An enclosure on top of a servo motor in which its leads meet the machine's cables, IP54. Positions in mm from the middle of its foot: x toward the shaft, y toward the cable side, z up from its underside.

- Motor: flat top with M4 threads at x = -24 and 27, y = ±24.5. Under the gasket run 1.5 mm grooves along x, at y = ±31.6 and ±35.3, and the rear shield's seam, at x = -30. A 2 mm sponge gasket between is to be squeezed to 1.3.
- Leads rise through a 21 x 9 slot along x at (-9.5, 10) and a 9 hole at (-13, 22.5).
- Cable side: M25 x 1.5 gland, 29 across flats, and M20 x 1.5 socket, collar 25.
- Inside: terminal board, 46 x 30 over its ears, middle at (-9.5, -13), M3 screws at (-8, 11) and (8, -11) from its middle; an M5 earth screw.
- Lid: M4 screws on a 67 square, each through a 7 mm foot that seats on the box's rim.
- Room: 85 square, 50 high.
- The earth screw must earth box, lid and motor. 120 °C; 3,000 a year.

Bosses, posts and openings come free in a pressure die-casting, so the box is A380, with only threads, holes and two spot faces machined.

It is 77 mm square at the rim and 42 high, with 1.5° of draft. Three walls are 3 mm. The cable side is 6, because there the entry threads are cut into the wall itself; about 5.3 mm remains behind the spot faces, or three and a half turns.

Round each motor screw a 7 mm foot stands 1.3 mm below the floor. The feet set the gasket's squeeze and, with paint and anodising kept off their seats, carry the earth from metal to metal. The lid gets its earth through its own feet, so the post tops under them must stay free of paint too, and so must the seat of the earth screw's lug.

Four corner posts take the lid's screws; they are cored 27 mm up from below to keep the metal even. A 2 mm plinth carries the board, and a boss that rises to z = 7 takes the earth screw.

The model, in FreeCAD:

```python
"""Terminal box."""

import math

import FreeCAD as App
import Part
from FreeCAD import Vector

THREAD = {3: (0.5, 2.5, 3.4), 4: (0.7, 3.3, 4.5), 5: (0.8, 4.2, 5.5), 8: (1.25, 6.8, 9)}
DRILL_POINT = 118
LEAD_IN = 0.5
DRAFT = 1.5
CORE_DRAFT = 3
CORE_R = 0.8
BOX_W = 77
BOX_H = 42
BOX_R = 3
BOX_WALL, ENTRY_WALL, BOX_FLOOR = 3, 6, 3
BOX_POST, POST_R = 10.5, 4  # corner posts
POST_CORE_D, POST_CORE_L, POST_CORE_PITCH = 6.6, 27, 64.4
BOX_SCREW_X, BOX_SCREW_Y = (-24, 27), 24.5  # inside the grooves and the shield's seam, which run under the gasket
FOOT_D, FOOT_DRAFT = 7, 5  # round each motor screw: they seat on bare metal, set the squeeze and carry the earth
LID_PITCH = 67
LID_TAP = 8.5
LID_DRILL = 10.5
BOX_GASKET_GAP = 1.3
ENTRY_FACE = 37.3  # the spot faces of the cable entries
SOCKET_AT, SOCKET_THREAD, SOCKET_SPOT = (-17, 18), 20, 26  # along the far wall, and up it
GLAND_AT, GLAND_THREAD, GLAND_SPOT = (14.5, 22), 25, 33
POWER_BUSH_AT, POWER_BUSH = (-9.5, 10), (21, 9)
SIGNAL_BUSH_AT, SIGNAL_BUSH = (-13, 22.5), 9
EARTH_AT = (24, -12)
EARTH_BOSS = 11
EARTH_H = 7
BOARD_AT = (POWER_BUSH_AT[0], -13)
BOARD_L = 46
BOARD_W = 14
PLINTH_T = 2  # cast on the box's floor, under the board
STUD_PITCH = 16
EAR_AT = (-STUD_PITCH / 2, 11)
EAR_D = 8
EAR_HOLES = [EAR_AT, (-EAR_AT[0], -EAR_AT[1])]


def slope(degrees):
    return math.tan(math.radians(degrees))


def square_pattern(pitch):
    return [(a * pitch / 2, b * pitch / 2) for a, b in ((1, 1), (-1, 1), (-1, -1), (1, -1))]


BOX_HOLES = [(x, side * BOX_SCREW_Y) for x in BOX_SCREW_X for side in (1, -1)]
LID_HOLES = square_pattern(LID_PITCH)
BOARD_HOLES = [(BOARD_AT[0] + x, BOARD_AT[1] + y) for x, y in EAR_HOLES]


def line(a, b):
    return Part.LineSegment(a, b).toShape()


def arc(a, b, c):
    return Part.Arc(a, b, c).toShape()


def rounded_square(width, r, x=0, y=0):
    a = width / 2
    b = a - r
    m = b + r * math.sqrt(0.5)
    edges = []
    for c, s in ((1, 0), (0, 1), (-1, 0), (0, -1)):
        p = [Vector(x + c * u - s * v, y + s * u + c * v, 0) for u, v in ((a, -b), (a, b), (m, m), (b, a))]
        edges += [line(p[0], p[1]), arc(p[1], p[2], p[3])]
    return Part.Wire(edges)


def drafted(outline, base, height, taper):
    """A solid from an outline at z = base, which narrows by the taper over a height, up or down."""
    end = outline.makeOffset2D(-abs(height) * slope(taper), 2).Wires[0]
    return Part.makeLoft([outline.translated(Vector(0, 0, base)), end.translated(Vector(0, 0, base + height))], True, True)


def tapped_hole(size, thread, drilled):
    """A blind tapped hole that runs down from z = 0."""
    core = THREAD[size][1] / 2
    tip = -drilled - core / slope(DRILL_POINT / 2)
    points = [(0, 0), (size / 2, 0), (size / 2, -thread), (core, -thread), (core, -drilled), (0.001, tip), (0, tip), (0, 0)]
    section = Part.Face(Part.makePolygon([Vector(r, 0, z) for r, z in points]))
    return section.revolve(Vector(0, 0, 0), Vector(0, 0, 1), 360)


def lead_openings():
    x, y = POWER_BUSH_AT
    r = POWER_BUSH[1] / 2
    a = POWER_BUSH[0] / 2 - r
    slot = Part.Wire([
        line(Vector(x - a, y - r, 0), Vector(x + a, y - r, 0)),
        arc(Vector(x + a, y - r, 0), Vector(x + a + r, y, 0), Vector(x + a, y + r, 0)),
        line(Vector(x + a, y + r, 0), Vector(x - a, y + r, 0)),
        arc(Vector(x - a, y + r, 0), Vector(x - a - r, y, 0), Vector(x - a, y - r, 0)),
    ])
    r = SIGNAL_BUSH / 2
    return [
        drafted(slot, 0, BOX_FLOOR, -CORE_DRAFT),
        Part.makeCone(r, r + BOX_FLOOR * slope(CORE_DRAFT), BOX_FLOOR, Vector(*SIGNAL_BUSH_AT, 0)),
    ]


def cored_holes(places, d, depth):
    """Drafted pins with rounded tips that go up from z = 0."""
    pin = Part.makeCone(d / 2, d / 2 - depth * slope(CORE_DRAFT), depth)
    pin = pin.makeFillet(CORE_R, [e for e in pin.Edges if e.BoundBox.ZMin > depth - 0.01])
    return [pin.translated(Vector(x, y, 0)) for x, y in places]


def box_opening(post=BOX_POST, far_wall=BOX_WALL):
    """The room between the walls and the four corner posts."""
    corner = Vector(-BOX_W / 2 + BOX_WALL, -BOX_W / 2 + BOX_WALL, 0)
    opening = Part.makePlane(BOX_W - 2 * BOX_WALL, BOX_W - BOX_WALL - far_wall, corner)
    posts = [Part.Face(rounded_square(2 * post, POST_R, x, y)) for x, y in square_pattern(BOX_W)]
    return opening.cut(posts).Faces[0].OuterWire


def board_outline():
    a, b = BOARD_L / 2, BOARD_W / 2
    ear_x, ear_y = EAR_AT
    e = EAR_D / 2
    r, f = 2, 1.5
    k = math.sqrt(0.5)
    edges = []
    for side in (1, -1):
        def at(x, y):
            return Vector(BOARD_AT[0] + side * x, BOARD_AT[1] + side * y, 0)

        right, left = ear_x + e, ear_x - e
        edges += [
            line(at(a, -b + r), at(a, b - r)),
            arc(at(a, b - r), at(a - r + r * k, b - r + r * k), at(a - r, b)),
            line(at(a - r, b), at(right + f, b)),
            arc(at(right + f, b), at(right + f - f * k, b + f - f * k), at(right, b + f)),
            line(at(right, b + f), at(right, ear_y)),
            arc(at(right, ear_y), at(ear_x, ear_y + e), at(left, ear_y)),
            line(at(left, ear_y), at(left, b + f)),
            arc(at(left, b + f), at(left - f + f * k, b + f - f * k), at(left - f, b)),
            line(at(left - f, b), at(-a + r, b)),
            arc(at(-a + r, b), at(-a + r - r * k, b - r + r * k), at(-a, b - r)),
        ]
    return Part.Wire(edges)


def feet(places, height):
    return [Part.makeCone(FOOT_D / 2 - height * slope(FOOT_DRAFT), FOOT_D / 2, height, Vector(x, y, -height)) for x, y in places]


ENTRIES = [(SOCKET_AT, SOCKET_THREAD, SOCKET_SPOT), (GLAND_AT, GLAND_THREAD, GLAND_SPOT)]


def is_corner(solid, edge):
    """Whether two faces meet at an angle along this edge."""
    middle = edge.valueAt(edge.getParameterByLength(edge.Length / 2))
    normals = [f.normalAt(*f.Surface.parameter(middle)) for f in solid.Faces if any(edge.isSame(e) for e in f.Edges)]
    return len(normals) == 2 and normals[0].dot(normals[1]) < 0.99


def terminal_box_casting():
    box = drafted(rounded_square(BOX_W, BOX_R), BOX_H, -BOX_H, DRAFT)
    room = drafted(box_opening(far_wall=ENTRY_WALL), BOX_H, BOX_FLOOR - BOX_H, DRAFT)
    edges = [e for e in room.Edges if e.CenterOfMass.z < BOX_H - 1 and (e.CenterOfMass.z < BOX_FLOOR + 0.1 or is_corner(room, e))]
    box = box.cut(room.makeFillet(1, edges))
    plinth = drafted(board_outline(), BOX_FLOOR + PLINTH_T, -PLINTH_T, -8)
    boss = Part.makeCone(EARTH_BOSS / 2 + 0.4, EARTH_BOSS / 2, EARTH_H - BOX_FLOOR, Vector(*EARTH_AT, BOX_FLOOR))
    box = box.fuse([plinth, boss])
    floor = max((f for f in box.Faces if abs(f.CenterOfMass.z - BOX_FLOOR) < 0.01), key=lambda f: f.Area)
    roots = [w for w in floor.Wires if not w.isSame(floor.OuterWire)]
    box = box.makeFillet(LEAD_IN, [edge for root in roots for edge in root.Edges])
    box = box.cut(cored_holes(square_pattern(POST_CORE_PITCH), POST_CORE_D, POST_CORE_L))  # the posts are cored from both ends
    box = box.fuse(feet(BOX_HOLES, BOX_GASKET_GAP))
    return box.cut(lead_openings())


box = terminal_box_casting()
lid_hole = tapped_hole(4, LID_TAP, LID_DRILL)
holes = [lid_hole.translated(Vector(x, y, BOX_H)) for x, y in LID_HOLES]
for x, y in BOX_HOLES:
    holes.append(Part.makeCylinder(THREAD[4][2] / 2, BOX_FLOOR + BOX_GASKET_GAP, Vector(x, y, -BOX_GASKET_GAP)))
for x, y in BOARD_HOLES:
    holes.append(Part.makeCylinder(3 / 2, BOX_FLOOR + PLINTH_T, Vector(x, y, 0)))
holes.append(Part.makeCylinder(5 / 2, EARTH_H, Vector(*EARTH_AT, 0)))
box = box.cut(holes)
for (x, z), size, spot in ENTRIES:
    face = Vector(x, ENTRY_FACE, z)
    box = box.cut(Part.makeCylinder(spot / 2, BOX_WALL, face, Vector(0, 1, 0)))
    box = box.cut(Part.makeCylinder(size / 2, 2 * ENTRY_WALL, face, Vector(0, -1, 0)))

result = box.removeSplitter()
Part.show(result)
```
